Stiffener inside the soft head of kitchen tongs, joining it to a steel arm. Datum: the arm's open end and outer back face.

- Arm: a channel 18.4 mm wide inside at its mouth, 18.1 mm at 20 mm depth (18.4 mm in the second arm), 5.6 mm high between a 0.8 mm back and turned-in edges 2.5 mm wide. It is then closed by 0.3 mm in height and at least 0.3 mm in width, and a round dimple 0.8 mm deep is pressed into each side, 8 mm in.
- Silicone is moulded over the core to a tip 95 mm from the arm. Its back lies +1.1, +2.1, +1.4, −0.4, −3.3, −7.8 and −13.7 mm from the datum face at equal steps, and needs 1 mm of silicone.
- The core must hold its place in that mould.
- Loads: 19 N at the tip across the head; 100 N pull.
- Pan contact at 230 °C through the silicone; dishwasher.
- 600,000 a year.

A pinch of 19 N at 95 mm puts 1.8 N·m on the joint, so the core must be stiff right up to the tip. It is injection moulded in PA6-GF30: an arched leaf 2.2 mm thick, thinner at its nose, ending 1.5 mm short of the tip. A 4.4 mm rib and two gussets, which run out into the leaf about 26 mm from the arm, carry the load into the tang.

The tang is 20 mm long and 5.3 mm high. Two pockets leave a floor 2.4 mm thick; they open toward the arm's back, which covers them. The stress there is about 34 MPa. Grooves in its sides take the dimples, at 25 MPa under the 100 N pull.

Five 3 mm holes let silicone through to key it and even out the pressure. Six pips on the leaf's hollow face rest on the mould. Its back has none: there they would have to stop short of the mould to keep plastic off the pan. At 0.3 mm short, the leaf could shift by that much, and they would leave 0.3 mm of silicone where 1 mm is needed, a miss of 0.7 mm. The skin's designer is asked to let the silicone into the mould on the back instead, so that it presses the leaf onto the six pips.

The heat requirement is missed: PA6 melts near 220 °C. Heat-stabilised PA66-GF30 is the candidate to replace it.

CAD program (CadQuery, mm):

```python
"""Head core.

The origin is the tongs' pivot and its axis Y. The arm's open end is at z = -125,
its outer back face at x = 10.7, and the tip lies toward -Z.
"""

import cadquery as cq
from math import atan, degrees, radians, tan

pivot_z = 220.0
sheet = 0.8
arm_w = 20.0
arm_len = 125.0
back = 10.7  # pivot to the outside of the web
web = back - sheet
side_h = 7.2
edge = back - side_h
lobe_play = 0.25  # each side, between the two arms where one sits inside the other at the pivot
inner_taper = degrees(atan((sheet + lobe_play) / arm_len))
dimple_d, dimple_depth, dimple_from_end = 3.0, 0.8, 8.0
dimple_r = (dimple_d**2 / 4 + dimple_depth**2) / (2 * dimple_depth)
dimple_off = dimple_r + sheet - dimple_depth  # from the tang's side to the centre of the dimple's sphere
crimp = 0.3
dimple_x, dimple_z = back - (side_h - crimp) / 2, dimple_from_end - arm_len
head_len, head_steps = pivot_z - arm_len, 12
stations = [-arm_len - k * head_len / head_steps for k in range(head_steps + 1)]
crowns = (11.8, 12.8, 12.1, 10.3, 7.4, 2.9, -3.0)  # X of the back, at every second station
rims = (3.4, 3.7, 2.6, 3.4, 1.6, 2.6, 1.0, 1.3, -1.2, -1.2, -3.9, -4.2, -5.7)  # X of the scalloped rim
halves = (10.5, 12.5, 16.0, 15.5, 17.5, 16.0, 17.5, 15.5, 16.0, 13.5, 13.5, 10.0)  # half widths
crown_r, cup_r = (30.0, 22.0), (19.0, 18.0)  # across the back and the cup, at shoulder and tip
notch_r = 5.0
cup_ramp = 10.0
cover, leaf_t = 1.0, 2.2  # silicone each side of the core, and the core
leaf_margin, nose_margin, leaf_r = 2.5, 1.5, 0.5  # silicone beside the core and at its nose, and its edge's radius
pip_d, pip_y = 1.5, 5.0  # stand-offs in the cup, on which the leaf rests in the skin's mould
pips = [(side * pip_y, z) for z in stations[4::3] for side in (-1, 1)]
flow_d, flow_y = 3.0, 6.5  # holes that even out the pressure and key the skin
flow_holes = [(side * flow_y, z) for z in (-168.0, -192.0) for side in (-1, 1)] + [(0, -210.0)]
rib_w, rib_len, rib_rise, rib_r = 4.4, 66.0, 0.2, 0.6
gusset_y, gusset_len = 5.7, 32.0
tang_len, tang_root, tang_wall, tang_r = 20.0, 2.5, 2.4, 1.0
tang_land = 1.5  # shuts the pockets off from the shoulder
draft = 1.0  # degrees
tang_end = tang_len - arm_len
tang_h = side_h - 2 * sheet - crimp


def half_width(z, taper):
    """Outside half width of an arm's channel at z."""
    return arm_w / 2 - (z + arm_len) * tan(radians(taper))


def tang_half(z):
    """Half width of the tang at z; it narrows like the arm whose channel narrows."""
    return half_width(z, inner_taper) - sheet - crimp / 2


def vault(depth, radii=crown_r):
    """All that lies deeper than depth under the head's back: its profile, turned about a slanting axis."""
    points = [cq.Vector(x - depth, z) for x, z in zip(crowns, stations[::2])]
    start = cq.Vector(crowns[0] - radii[0], stations[0])
    end = cq.Vector(crowns[-1] - radii[1], stations[-1])
    run_out = head_len / head_steps
    line = cq.Edge.makeSpline(points)
    ahead = line.startPoint() - line.tangentAt(0) * run_out
    behind = line.endPoint() + line.tangentAt(1) * run_out
    top, bottom = start - (end - start) * 0.25, end + (end - start) * 0.25
    return (
        cq.Workplane("XZ")
        .spline([ahead, *points, behind])
        .lineTo(bottom.x, bottom.y)
        .lineTo(top.x, top.y)
        .close()
        .revolve(360, (start.x, start.y), (end.x, end.y))
        .rotate((start.x, 0, start.y), (end.x, 0, end.y), 180)
    )


def below_rim(lift=0.0):
    """All that lies on the food's side of the scalloped rim."""
    points = [(x + lift, z) for x, z in zip(rims, stations)]
    first, last = (points[0][0], 0), (points[-1][0], 2 * stations[-1])
    outline = [points[1], points[0], first, (-head_len, 0), (-head_len, last[1]), last, (last[0], stations[-1] + 2), points[-2]]
    profile = cq.Sketch()
    for k in range(1, head_steps - 1, 2):
        profile = profile.arc(points[k], points[k + 1], points[k + 2])
    for p, q in zip(outline, outline[1:]):
        profile = profile.segment(p, q)
    profile = profile.assemble()
    for x, z in points[1:-2:2]:
        profile = profile.reset().vertices(cq.selectors.NearestToPointSelector((x, z, 0))).fillet(notch_r)
    nose_x, nose_z = points[-2]
    return (
        cq.Workplane("XZ", origin=(0, head_len, 0))
        .placeSketch(profile.reset())
        .extrude(2 * head_len)
        .edges(cq.selectors.NearestToPointSelector((nose_x, 0, nose_z)))
        .fillet(notch_r)
    )


def leaf_plan(points):
    """A leaf through points (half width, z) on both sides; the last is its nose."""
    return cq.Workplane("YZ").spline([*points, *[(-y, z) for y, z in points[-2::-1]]]).close()


def rib(width, z, length, rise, grow=0.0):
    """A rib under the leaf that runs on from the tang at z and rises toward the tip; grown all round by its cover."""
    height, wide = side_h + grow, width / 2 + grow
    narrow = wide - height * tan(radians(draft))
    profile = (
        cq.Sketch()
        .polygon([(0, -narrow), (height, -wide), (height, wide), (0, narrow), (0, -narrow)])
        .vertices("<X")
        .fillet(rib_r + grow)
        .reset()
    )
    face = profile.faces().val().moved(cq.Location((edge + cover - grow, 0, z)))
    return cq.Workplane(obj=cq.Solid.extrudeLinear(face, cq.Vector(rise, 0, -length)))


def make_head_core():
    # Cupped leaf; it thins toward its nose, under the pinching tip
    sides = [(half - leaf_margin, z) for half, z in zip(halves[1::2], stations[1::2])]
    core = (
        leaf_plan([(tang_half(-arm_len) - 1.5, -arm_len - 1), *sides, (0, stations[-1] + nose_margin)])
        .extrude(2 * back, both=True)
        .intersect(vault(cover))
        .cut(vault(cover + leaf_t))
    )
    core = core.faces("%EXTRUSION").edges().filter(lambda e: e.geomType() != "LINE").fillet(leaf_r)
    core = core.cut(below_rim(cover))

    # Flow holes, and pips that reach the skin's surface in the cup; the back has none, to keep its full cover
    core = core.cut(cq.Workplane("YZ").pushPoints(flow_holes).circle(flow_d / 2).extrude(2 * back, both=True))
    core = core.union(
        cq.Workplane("YZ")
        .pushPoints(pips)
        .circle(pip_d / 2)
        .extrude(2 * back, both=True)
        .intersect(vault(cover + leaf_t / 2))
        .cut(vault(2 * cover + leaf_t, cup_r))
    )

    # Rib and two gussets
    gusset = rib(tang_wall, 1 - arm_len - tang_root, gusset_len, gusset_len * tan(radians(cup_ramp)))
    mid_leaf = vault(cover + leaf_t / 2)
    for bar in (
        rib(rib_w, -arm_len - 1, rib_len, rib_rise),
        gusset.translate((0, gusset_y, 0)),
        gusset.translate((0, -gusset_y, 0)),
    ):
        core = core.union(bar.intersect(mid_leaf))

    # Tang, narrower again at its root in the skin
    sections = [
        cq.Sketch()
        .rect(tang_h, 2 * (tang_half(z) - inset))
        .vertices()
        .fillet(tang_r)
        .reset()
        .moved(cq.Location((dimple_x, 0, z)))
        for z, inset in ((-arm_len - tang_root, cover / 2), (-arm_len, 0), (tang_end, 0))
    ]
    core = core.union(cq.Workplane("XY").placeSketch(*sections).loft(ruled=True))

    # Two pockets that the arm's web covers, with the rib running on between them
    pocket_w, pocket_len = tang_half(dimple_z) - rib_w / 2 - tang_wall - dimple_depth / 2, tang_len - tang_wall - tang_land
    pockets = (
        cq.Sketch()
        .rarray(1, pocket_w + rib_w, 1, 2)
        .rect(pocket_len, pocket_w)
        .reset()
        .vertices()
        .fillet(tang_r)
        .reset()
    )
    core = core.cut(
        cq.Workplane("ZY", origin=(web, 0, tang_end - tang_wall - pocket_len / 2))
        .placeSketch(pockets)
        .extrude(tang_h - tang_wall, taper=draft)
    )

    # Grooves for the arm's dimples
    return core.cut(
        cq.Workplane("YZ", origin=(0, 0, dimple_z))
        .rarray(2 * (tang_half(dimple_z) + dimple_off), 1, 2, 1)
        .circle(dimple_r + sheet)
        .extrude(back)
    )


result = make_head_core()
```
